An optical bench of about 5.7 kg stands on soft rubber mounts inside an analyser. In use it must float freely; during courier transport it may move 1.5 mm in any direction and no further. Your part limits it at the rear, and two others work at the front. Datum: the inner face of the 4 mm back panel, on the stop's axis. The bench's edge is 10 mm away and has a hole 9 mm across and 9 mm deep on the same axis. The panel can have a clearance hole there, reached from outside. In a jolt of 20 g the four stops share 1,120 N; reckon with only two of them touching, so 560 N across the axis. Quantity: 240 a year, two per analyser.

One turned piece limits the bench sideways, up, down and to the rear. Its body is 20 mm across and 8.5 mm long, which leaves 1.5 mm to the bench's edge. A 6 mm pin goes on into the 9 mm hole, with 1.5 mm all round.

The pin reaches 7 mm into the hole. If the bench moves back until it meets the body, the pin is 8.5 mm deep and still clear of the bottom.

With 560 N at the pin's tip, the stress at its root is 560 × 8.5 / 21.2 = 225 MPa. Aluminium 6061-T6 yields at about 275, so it holds even then. A 1 mm chamfer on the tip helps it find the hole.

The broad end stands flat on the panel and resists tipping. An M4 thread in it, 5.2 mm deep, takes one screw from outside.

CAD program (OpenSCAD, mm):

```openscad
// Rear transit stop.

$fn = 96;

PITCH = 0.7;  // M4
BODY_D = 382;
BACK_T = 4;
SLIT_Y = -46;
GRATING_Y = 160;
BENCH_L = 264;
WALL_T = 10;
BENCH_FRONT = SLIT_Y - WALL_T;
STOP_D = 20;
STOP_PIN = 6;
STOP_GRIP = 7;
STOP_GAP = 1.5;
REAR_STOP_L = BODY_D - BACK_T - (GRATING_Y + BENCH_FRONT + BENCH_L) - STOP_GAP;

STOP_CHAMFER = 0.4;
PIN_CHAMFER = 1;
eps = 0.01;

length = REAR_STOP_L;
thread = [4, 5.2];

top = length + STOP_GAP + STOP_GRIP;

// Half of the turned piece, as (radius, z).
module half_section() {
    polygon([
        [0, 0],
        [STOP_D / 2 - STOP_CHAMFER, 0],
        [STOP_D / 2, STOP_CHAMFER],
        [STOP_D / 2, length - STOP_CHAMFER],
        [STOP_D / 2 - STOP_CHAMFER, length],
        [STOP_PIN / 2, length],
        [STOP_PIN / 2, top - PIN_CHAMFER],
        [STOP_PIN / 2 - PIN_CHAMFER, top],
        [0, top]
    ]);
}

// A hole drilled upwards from z = 0.
module drill(d, depth) {
    translate([0, 0, -eps])
        cylinder(d = d, h = depth + eps);
}

// A blind thread, and the core hole that runs on under it.
module tap(m, depth) {
    drill(m, depth);
    drill(m - PITCH, depth + 2 * PITCH);
}

difference() {
    rotate_extrude()
        half_section();
    tap(thread[0], thread[1]);
}
```
